Four of these pieces share each square face of a puzzle; from the puzzle's centre, with z toward the face, one fills x and y from 0 to 15 mm under a 1.5 mm tile whose underside is at z = 33.0 mm and whose plug, 4.9 mm square and 3 mm long, is centred on x = y = 11.25 mm. Hidden rims run under its head, out to 31.9 mm radius and up to 7.4 mm from the planes x = 0 and y = 0, and it must hook at least 3 mm under them and under a sprung plate, all with undersides at about 28.5 mm radius about the cross axes, while a ring of feet of 24.9 mm radius passes below. It must also catch a fixed arc of 6 mm radius about z, topped at 32.7 mm, with 0.3 mm of play, and leave a screwdriver's way there; the tile may be squeezed with 110 N, and 480,000 are needed yearly.

The piece needs a wide head, a narrow neck between the rims and a foot behind them. ABS is moulded with the core forming the pockets from the face and two slides the grooves over the foot.

The head is 14.8 mm square and hollowed underneath to a 32.1 mm ball, over the rims. One corner is cut away at 6.3 mm radius about z, which gives the wall that meets the arc and the way for the screwdriver. The neck is 7.3 mm square with 2 mm corners that lead passing parts by. The foot reaches in to 3.85 mm, about 3.5 mm under the rims and plate.

The plug's hollow runs 7.8 mm down the neck and leaves 1.2 mm walls. Their section is about 27 mm², so the squeeze gives 110 / 27 = 4 MPa. Two more pockets lighten the head over the rims. The underside clears the passing ring at 25.1 mm radius.

CAD program (CadQuery, mm):

```python
"""Centre."""

import math
import cadquery as cq

WIDTH = 70  # across opposite oblong faces
LAYER = 15
ROUND = 1
PLAY = 0.2  # between layers; drawn open, though the springs close it where the pieces bear
WALL = 1.2
LAND = 0.6
ROOT = 0.4
DRAFT, POCKET_DRAFT, HOOK_DRAFT = 0.6, 1.5, 3
CAP = 1.5
PLUG = 3
CENTRE_DEEP = 7.8
BALL, HOOK = 32, 28.5  # top and underside of the rim of the hidden middle layer
RIM, WEB = LAYER / 2, LAYER / 4  # half widths of that layer
TRACK = 25
TRACK_CONE = 3
VAULT = 26.5
CENTRE_FOOT, CENTRE_HEEL = 8, 22.5
NECK_ROUND = 2
BUMP_R = 6
BUMP_PLAY = 0.3
GAP = PLAY / 2
SIDE = LAYER - PLAY
NECK = LAYER - RIM - PLAY
POCKET = NECK - 2 * WALL
BESIDE = RIM / 2  # from the middle of a tile to the hollow beside the hidden layer
HALF = WIDTH / math.sqrt(2) - LAYER  # from the middle of the puzzle to a square face


def tan(degrees):
    return math.tan(math.radians(degrees))


def oblong(side, radius, x=0, y=0):
    return cq.Sketch().rect(side, side).vertices().fillet(radius).moved(cq.Location((x, y, 0)))


def ball(radius):
    return cq.Workplane().sphere(radius, direct=cq.Vector(1, -1, 0))


def drum(plane, radius, at, cone):
    """A conical drum about the plane's x axis, with this radius at that height."""
    low, high = [radius + (h - at) * tan(cone) for h in (0, BALL)]
    return (
        cq.Workplane(plane)
        .polyline([(0, 0), (0, -low), (BALL, -high), (BALL, 0)])
        .close()
        .revolve(360, (0, 0, 0), (1, 0, 0))
    )


def hook(plane, grow):
    """What lies under the rim of a hidden layer."""
    return drum(plane, HOOK + grow, WEB, HOOK_DRAFT)


def track(plane, grow):
    """The ring of feet that an outer layer sinks into the next one."""
    return drum(plane, TRACK + grow, LAYER, TRACK_CONE)


def hollow(mouth, floor, depth):
    """The room under a cap: a straight seat for its plug, then tapering to the floor."""
    ledge = cq.Workplane(origin=(LAYER / 2, LAYER / 2, HALF - CAP - PLUG - PLAY))
    room = (
        ledge.placeSketch(mouth, floor.moved(cq.Location((0, 0, PLUG + PLAY - depth))))
        .loft(ruled=True)
        .faces("<Z")
        .edges()
        .fillet(ROOT)
    )
    return room.union(ledge.placeSketch(mouth).extrude(CAP + PLUG + PLAY, combine=False))


def head(inset):
    """The outline of the head, drawn in by its draft."""
    return (
        cq.Sketch()
        .rect(SIDE - 2 * inset, SIDE - 2 * inset)
        # the wall that the pillar's bump catches, and the way to the screw
        .push([(-LAYER / 2, -LAYER / 2)])
        .circle(BUMP_R + BUMP_PLAY + inset, mode="s")
        .reset()
        .vertices()
        .fillet(ROUND - inset)
    )


def neck(inset):
    """The outline of the neck, drawn in by its draft."""
    return oblong(NECK - 2 * inset, NECK_ROUND - inset, BESIDE, BESIDE)


def drafted(outline, depth):
    """An outline carried down from the seat, narrowing by the draft."""
    end = outline(depth * tan(DRAFT)).moved(cq.Location((0, 0, -depth)))
    return cq.Workplane(origin=seat).placeSketch(outline(0), end).loft(ruled=True)


CENTRE_MOUTH = oblong(POCKET, WALL, BESIDE, BESIDE)
FLOOR = POCKET - 2 * PLAY

seat, deep = (LAYER / 2, LAYER / 2, HALF - CAP), HALF - CAP - CENTRE_HEEL

# hooks under the plate and two small inner edges
foot = (
    cq.Workplane(origin=(WEB + GAP, WEB + GAP, HOOK))
    .placeSketch(oblong(CENTRE_FOOT, ROUND, CENTRE_FOOT / 2, CENTRE_FOOT / 2))
    .extrude(CENTRE_HEEL - HOOK, taper=DRAFT)
    .intersect(hook("XZ", -GAP))
    .intersect(hook("YZ", -GAP))
)

pockets = (
    cq.Workplane(origin=seat)
    .placeSketch(
        oblong(POCKET, WALL, BESIDE, LAND - BESIDE),
        oblong(POCKET, WALL, LAND - BESIDE, BESIDE),
    )
    .extrude(-POCKET, taper=POCKET_DRAFT)
    .cut(ball(BALL + GAP + WALL))
    .faces("%SPHERE")
    .edges()
    .fillet(ROOT)
    .union(hollow(CENTRE_MOUTH, oblong(FLOOR, ROUND, BESIDE, BESIDE), CENTRE_DEEP))
)

# where the top of the foot runs into the neck
root = cq.selectors.BoxSelector(
    (RIM, RIM, TRACK),
    (WEB + CENTRE_FOOT + PLAY, WEB + CENTRE_FOOT + PLAY, HOOK),
    boundingbox=True,
)

centre = (
    drafted(head, deep)
    .cut(ball(BALL + GAP))
    .union(drafted(neck, deep))
    .union(foot)
    .edges(root)
    .fillet(ROOT)
)
for cut in (track("XZ", GAP), track("YZ", GAP), ball(VAULT), pockets):
    centre = centre.cut(cut)

result = centre
```
